- When power fails, a sprung pin drops beside a motor shaft. This part must catch on it and stop the shaft, then slip before the gear behind is overloaded.
- It runs on a Ø30 shaft between two friction rings, 30.3 x 47 mm, and slips at 4.3 N m.
- The pin stands 35.5 mm from the shaft's axis. Raised, only its Ø5 stem passes this part's level; dropped, a Ø10 collar 2.5 mm thick does.
- The pin takes 3.9 ms to drop; the shaft turns at up to 2000 rpm.
- From rest, the shaft may turn 130° at most before it is caught.
- Dry, dusty with lining wear.
- 8,000 a year.

Everything turns on the gap between arms: wide enough for the pin at full speed, narrow enough to catch early. With arms 7 mm wide, each blocks the collar over 24°. Three arms leave gaps of 96°, open for 96 / 12 = 8.0 ms at 2000 rpm. Six would leave 3.0 ms, less than the pin needs; two would let the shaft turn up to 180° if the pin first lands on an arm, where three keep it to 120°.

The arms end at 32.5 mm radius, 0.5 mm short of the raised pin's stem, and overlap the dropped collar by 2 mm. At the slip torque the pin pushes on an arm's rounded corner with about 170 N, which loads the arm's root to some 60 MPa.

A flat 2 mm outline is a stamping. C45 can be hardened so that the arms don't mushroom, and both faces are ground, since uneven faces would make the slip torque wander. The Ø48 disc covers the linings, and the Ø30.3 bore turns freely on the shaft.

CAD program (CadQuery, mm):

```python
"""Large brake star."""

import cadquery as cq

STAR_T, STAR_ARMS, STAR_ARM_W = 2, 3, 7  # at 2000 rpm a gap between the arms stays open for 8 ms
PIN_TAIL = 5  # of a brake
BALL_BORE = 30
PIN_R = 35.5
LINING_OD = 47

arm_l = PIN_R - PIN_TAIL / 2 - 0.5
arm = cq.Workplane("XY").box(arm_l, STAR_ARM_W, STAR_T, centered=(False, True, False))

star = cq.Workplane("XY").circle(LINING_OD / 2 + 0.5).extrude(STAR_T)
for i in range(STAR_ARMS):
    star = star.union(arm.rotate((0, 0, 0), (0, 0, 1), i * 360 / STAR_ARMS))

star = star.edges("|Z").fillet(1.2)
star = star.cut(cq.Workplane("XY").circle(BALL_BORE / 2 + 0.15).extrude(STAR_T))

result = star
```
